A telescopic column presses a support frame against a mine roof. One cylinder behind the column tilts it by up to 15° either way, and a pair of lugs joins the cylinder's rod to the column. Design the lug; both are alike.

- Column: box section 180 mm wide and 230 mm deep, with walls only 10 mm thick. The lugs stand on its flat rear face.
- Pin: 40 mm in diameter, its axis 60 mm from that face.
- Rod eye, between the lugs: 41 mm wide, 80 mm in diameter.
- With the column upright, the cylinder runs from the pin downward and away from the column, at 25° to its face.
- Pull: up to 206 kN on the pair.
- Above the pin the column's face is free for 500 mm.
- Needed yearly: 80.

The thin wall is the problem. A short lug centred on the pin would take the pull 60 mm off the wall and lever at it: the part along the column, 186 kN, times 0.06 m is 11 kN m.

So I run the foot upward. Extended past the pin, the cylinder's line meets the column's face about 126 mm higher. A foot from 52 mm below the pin to 300 above it has its middle at 124 mm. The pull then passes through the middle of the weld, and with the column upright hardly any moment is left for the wall. The 352 mm length also spreads the force.

The lug is 20 mm S355, laser-cut. It tapers to 15 mm depth at the top, where little force remains. The eye keeps about 24 mm of steel round its 40 mm hole, which is drilled in line with its partner's after welding.

The part in FreeCAD (millimetres):

```python
"""Pitch lug."""

import FreeCAD as App
import Part
from FreeCAD import Vector

RAM_PIN = 40
LUG_T = 20
LUG_RISE = 60
EDGE_BREAK = 0.4  # chamfer on the cut edges that a hand meets
PITCH_LUG_TAIL = 300  # above the eye
PITCH_LUG_OUTLINE = [(-LUG_RISE, -52), (44, -40, 40), (44, 12, 40), (15 - LUG_RISE, PITCH_LUG_TAIL), (-LUG_RISE, PITCH_LUG_TAIL)]


def plate(corners, thickness):
    """A polygonal plate, centred on XY; a corner (x, y, r) is rounded."""
    points = [Vector(c[0], c[1], -thickness / 2) for c in corners]
    solid = Part.Face(Part.makePolygon(points + points[:1])).extrude(Vector(0, 0, thickness))
    for x, y, r in (c for c in corners if len(c) == 3):
        edges = [e for e in solid.Edges if e.CenterOfMass.distanceToPoint(Vector(x, y, 0)) < 1e-4]
        solid = solid.makeFillet(r, edges)
    return solid


def break_edges(part, thickness):
    """Chamfers the edges on both faces of a plate."""
    edges = [e for e in part.Edges if abs(abs(e.CenterOfMass.z) - thickness / 2) < 1e-4]
    return part.makeChamfer(EDGE_BREAK, edges)


# A pair takes the pitch cylinder's rod; the long foot lies across its line of thrust and spreads that over the column's wall
part = break_edges(plate(PITCH_LUG_OUTLINE, LUG_T), LUG_T)

# The pin hole keeps its sharp edges
part = part.cut(Part.makeCylinder(RAM_PIN / 2, LUG_T + 2, Vector(0, 0, -LUG_T / 2 - 1)))

result = part
Part.show(result)
```
